Inside a window motor one insulating part must hold brushes, electrics and plug. Sizes in mm; z runs from the can's flange toward the gearbox.

- Can mouth: oval, 34.96 × 25.96 inside. The housing's socket, 35 × 26, starts at z 4.5; a seal fills the gap and grips this part.
- Commutator: 12 across, z −1.5 to 10.5; its hub ends at 11.5.
- Two brushes, 2.4 × 7, 90° apart, with 2.3 mm coil springs behind and pigtails. They must be held back while the commutator passes.
- Ball-shaped bush, 13 across, centred at z 39: keep it in the housing's seat.
- Two brass terminals lead to a PBT-GF30 plug socket 36.7 off the axis, pushed with 100 N. The way out lies between posts 14.4 apart; flange and housing can support it as far as 25.5 off the axis.
- Two chokes 6 × 10, a protector 3.5 × 8, a capacitor 2.5 × 7.2.
- 200,000 a year, up to 80 °C around.

Hot brushes, a welded-on socket and cast-in terminals all suit PBT-GF30, moulded over the terminals in one shot. Every feature draws along the shaft.

A deck at z 12 to 14 clears the commutator's hub by 0.5 mm. The brush guides hang below it, with 0.1 mm of play and a back wall for each spring. Windows through the deck shape the guides' lips, let the pigtails out and admit pins that park the brushes. Chokes, protector and capacitor stand in shallow nests on top.

From the deck a hollow stem, 12.8 mm across, reaches to z 36 and ends in a round cup against the ball bush.

The arm is 14 mm wide and 4 thick, but only 2.8 where the seal wraps it. That neck alone would see at least 86 MPa from plugging. So a full 4.5 mm rest, trapped between flange and housing, takes the push. The arm beyond it sees 100 × 11.2 / 37 = 30 MPa.

The part in FreeCAD (millimetres):

```python
"""Brush carrier."""

import math

import FreeCAD as App
import Part
from FreeCAD import Vector

DRAFT, PLAY, FLOAT = 0.6, 0.1, 0.3  # FLOAT: room where several tolerances add up
FLANGE_X = -67.5
SHEET = 1.52
CAN_R = 19
CAN_FLAT = 14.5
SCREW_U = 21.5
BALL_D = 13
BALL_L = 9
BALL_X = -28.5
BALL_AT = BALL_X - FLANGE_X
BAND, ARM_T, ARM_W, ARM_END, NECK_T, REST_W = 4.5, 4, 14, 40.5, 2.8, 2.5
MID, ARM_FACE = BAND / 2, (BAND - ARM_T) / 2
CARRIER_R, CARRIER_FLAT = CAN_R - SHEET - PLAY, CAN_FLAT - SHEET - PLAY
SEAL_R = 20
PLUG_U = -36.7
BLADE_T, BLADE_W, BLADE_PITCH, BLADE_TIP, BLADE_BEND = 0.76, 2.8, 5, -12, 0.8  # 2.8 x 0.8 tabs to ISO 8092
TAB_U, TAB_TIP, PLUG_SPIGOT = -15.2, 18, (9.6, 4)
CARRIER_WALL, SPIGOT, DECK, DECK_T, STEM_END, STEM_D, STEM_BORE = 1.6, 4.5, 12, 2, BALL_AT - 3, 12.8, 9.6
BRUSH_W = 2.4
BRUSH_H = 7
BRUSH_PLAY = 0.1
BRUSH_ANGLES = (45, -45)
GUIDE_FROM, GUIDE_TO, GUIDE_FLOOR, GUIDE_WALL, LIP_FROM, LIP_W = 6.5, 14.3, 10, 1.3, 7.4, 1.4
CHOKE, CHOKES = (6, 10, 3), [(12.4, 3.5), (12.4, -3.5)]  # diameter, height, pitch of the legs
PROTECTOR, PROTECTOR_AT = (3.5, 8, 11, 5), (-10.6, 4.9)  # thickness, width, height, pitch
CAPACITOR, CAPACITOR_AT = (2.5, 7.2, 6.5, 5), (-10.6, -4.1)
NEST_H = 2.8
NEST_WALL = 1
DECK_TOP = DECK + DECK_T
GUIDE_HALF, GUIDE_ROOF = BRUSH_W / 2 + BRUSH_PLAY, GUIDE_FLOOR - BRUSH_H - 2 * BRUSH_PLAY
WINDOW_AT = GUIDE_HALF - LIP_W / 2
WALL = 2
EAR_D = 8

ORIGIN, UP = Vector(0, 0, 0), Vector(0, 0, 1)


def taper(length):
    return length * math.tan(math.radians(DRAFT))


def oval(r, flat, corner=1.7, inset=0):
    """The motor's section: a circle with two flats."""
    y = flat - corner
    x = math.sqrt((r - corner) ** 2 - y**2)
    a = math.degrees(math.atan2(y, x))
    big, small, side = r - inset, corner - inset, flat - inset
    return Part.Wire([
        Part.makeCircle(big, ORIGIN, UP, -a, a),
        Part.makeCircle(small, Vector(x, y, 0), UP, a, 90),
        Part.makeLine(Vector(x, side, 0), Vector(-x, side, 0)),
        Part.makeCircle(small, Vector(-x, y, 0), UP, 90, 180 - a),
        Part.makeCircle(big, ORIGIN, UP, 180 - a, 180 + a),
        Part.makeCircle(small, Vector(-x, -y, 0), UP, 180 + a, 270),
        Part.makeLine(Vector(-x, -side, 0), Vector(x, -side, 0)),
        Part.makeCircle(small, Vector(x, -y, 0), UP, 270, 360 - a),
    ])


def oblong(x0, x1, y0, y1, inset=0):
    x0, x1, y0, y1 = x0 + inset, x1 - inset, y0 + inset, y1 - inset
    return Part.makePolygon([Vector(x, y, 0) for x, y in ((x0, y0), (x1, y0), (x1, y1), (x0, y1), (x0, y0))])


def prism(plan, z, height):
    return Part.Face(plan.translated(Vector(0, 0, z))).extrude(Vector(0, 0, height))


def drafted(plan, size, parting, bottom, top):
    """A plan that lies on the parting and narrows from it, down to bottom and up to top."""
    halves = []
    for end in sorted({bottom, top} - {parting}):
        wide = plan(*size).translated(Vector(0, 0, parting))
        narrow = plan(*size, inset=taper(abs(end - parting))).translated(Vector(0, 0, end))
        halves.append(Part.makeLoft([wide, narrow], True, True))
    body = halves[0]
    for half in halves[1:]:
        body = body.fuse(half)
    return body


def edges_at(solid, *middles):
    """The straight edges with these midpoints."""
    return [e for e in solid.Edges if any(e.CenterOfMass.distanceToPoint(m) < 1e-5 for m in middles)]


def make_terminal():
    """The plug's blade, a run through the arm, and a tab for the leads."""
    half = BLADE_T / 2
    inner, outer = BLADE_BEND, BLADE_BEND + BLADE_T
    points = [
        (PLUG_U - half, BLADE_TIP),
        (PLUG_U - half, MID + half),
        (TAB_U - half, MID + half),
        (TAB_U - half, TAB_TIP),
        (TAB_U + half, TAB_TIP),
        (TAB_U + half, MID - half),
        (PLUG_U + half, MID - half),
        (PLUG_U + half, BLADE_TIP),
        (PLUG_U - half, BLADE_TIP),
    ]
    profile = Part.makePolygon([Vector(x, -BLADE_W / 2, z) for x, z in points])
    strip = Part.Face(profile).extrude(Vector(0, BLADE_W, 0))
    strip = strip.makeFillet(
        outer, edges_at(strip, Vector(PLUG_U - half, 0, MID + half), Vector(TAB_U + half, 0, MID - half))
    )
    return strip.makeFillet(
        inner, edges_at(strip, Vector(TAB_U - half, 0, MID + half), Vector(PLUG_U + half, 0, MID - half))
    )


def carrier_room():
    """The carrier's hollow on the can's side, and the stem's bore up to the bush."""
    seat = BALL_AT - BALL_L / 2 + FLOAT
    hollow = drafted(oval, (CARRIER_R - CARRIER_WALL, CARRIER_FLAT - CARRIER_WALL, 1), -SPIGOT, -SPIGOT, DECK)
    bore = Part.makeCone(STEM_BORE / 2 + taper(seat - DECK), STEM_BORE / 2, seat - DECK, Vector(0, 0, DECK))
    return hollow.fuse(bore)


def guide_window():
    """The opening in the deck that forms the lip of a brush guide, and passes the pigtail and the parking pin."""
    over = taper(DECK_TOP)
    size = (LIP_FROM - over, GUIDE_TO + over, -LIP_W / 2 - over, LIP_W / 2 + over)
    return drafted(oblong, size, DECK_TOP, GUIDE_ROOF, DECK_TOP).translated(Vector(0, WINDOW_AT, 0))


def plug_spigot():
    """Rounder on one side, so that the socket goes on one way only."""
    width, depth = PLUG_SPIGOT
    x0, x1, y, z = PLUG_U - depth / 2, PLUG_U + depth / 2, width / 2, ARM_FACE - WALL / 2
    spigot = prism(oblong(x0, x1, -y, y), ARM_FACE - WALL, WALL)
    spigot = spigot.makeFillet(2, edges_at(spigot, Vector(x0, -y, z), Vector(x0, y, z)))
    return spigot.makeFillet(0.5, edges_at(spigot, Vector(x1, -y, z), Vector(x1, y, z)))


def carrier_outside():
    body = drafted(oval, (CARRIER_R, CARRIER_FLAT), MID, -SPIGOT, DECK_TOP)
    stem = STEM_END - DECK_TOP
    body = body.fuse(Part.makeCone(STEM_D / 2 + taper(stem), STEM_D / 2, stem, Vector(0, 0, DECK_TOP)))
    # the rim that the seal grips, and the arm's neck
    body = body.fuse(prism(oval(CARRIER_R + 1, CARRIER_FLAT + 1, 2.7), MID - NECK_T / 2, NECK_T))
    body = body.fuse(prism(oblong(-SCREW_U, 0, -ARM_W / 2, ARM_W / 2), MID - NECK_T / 2, NECK_T))
    arm = prism(oblong(-ARM_END, -SEAL_R - 1, -ARM_W / 2, ARM_W / 2), ARM_FACE, ARM_T)
    corners = edges_at(arm, Vector(-ARM_END, -ARM_W / 2, MID), Vector(-ARM_END, ARM_W / 2, MID))
    body = body.fuse(arm.makeFillet(2, corners))
    edge = -SCREW_U - EAR_D / 2  # a rest between the can's flange and the housing keeps the plug's push and pull off the neck
    body = body.fuse(prism(oblong(edge, edge + REST_W, -ARM_W / 2, ARM_W / 2), 0, BAND))
    return body.fuse(plug_spigot()).removeSplitter()


def brush_guide():
    """A raised channel along +x, with a back wall for the spring and a lip over the brush."""
    size = (GUIDE_FROM, CAN_R, -GUIDE_HALF - GUIDE_WALL, GUIDE_HALF + GUIDE_WALL)
    guide = drafted(oblong, size, DECK, GUIDE_ROOF - GUIDE_WALL, DECK)
    guide = guide.cut(prism(oblong(0, GUIDE_TO, -GUIDE_HALF, GUIDE_HALF), GUIDE_ROOF, GUIDE_FLOOR - GUIDE_ROOF))
    guide = guide.cut(prism(oblong(0, GUIDE_TO, -GUIDE_HALF, GUIDE_HALF - LIP_W), 0, GUIDE_FLOOR))
    guide = guide.cut(prism(oblong(0, LIP_FROM, -GUIDE_HALF, GUIDE_HALF), 0, GUIDE_FLOOR))
    return guide.removeSplitter()


def nest_blocks(grow):
    """The chokes, protector and capacitor as blocks on the deck, grown in plan."""
    blocks = []
    for x, y in CHOKES:
        blocks.append(Part.makeCylinder((CHOKE[0] + grow) / 2, NEST_H, Vector(x, y, DECK_TOP)))
    for size, (x, y) in ((PROTECTOR, PROTECTOR_AT), (CAPACITOR, CAPACITOR_AT)):
        length, width = size[0] + grow, size[1] + grow
        blocks.append(Part.makeBox(length, width, NEST_H, Vector(x - length / 2, y - width / 2, DECK_TOP)))
    return blocks[0].multiFuse(blocks[1:])


def carrier_moulding():
    body = carrier_outside().cut(carrier_room())
    guide_limit = prism(oval(CARRIER_R - 0.5, CARRIER_FLAT - 0.5), 0, DECK)
    for angle in BRUSH_ANGLES:
        guide = brush_guide().rotated(ORIGIN, UP, angle)
        body = body.fuse(guide.common(guide_limit))
    body = body.fuse(drafted(oblong, (1.2 - CARRIER_R, TAB_U + 1.5, -5.1, 5.1), DECK, ARM_FACE, DECK))  # covers the terminals
    # nests for chokes, protector and capacitor
    body = body.fuse(nest_blocks(2 * NEST_WALL).cut(nest_blocks(2 * PLAY))).removeSplitter()
    # the cup that holds the middle bush in its seat, sprung by the flange seal
    body = body.cut(Part.makeSphere(BALL_D / 2, Vector(0, 0, BALL_AT)))
    for angle in BRUSH_ANGLES:
        body = body.cut(guide_window().rotated(ORIGIN, UP, angle))
    return body


result = carrier_moulding()
for side in (1, -1):
    result = result.cut(make_terminal().translated(Vector(0, side * BLADE_PITCH / 2, 0)))
result = result.removeSplitter()
Part.show(result)
```
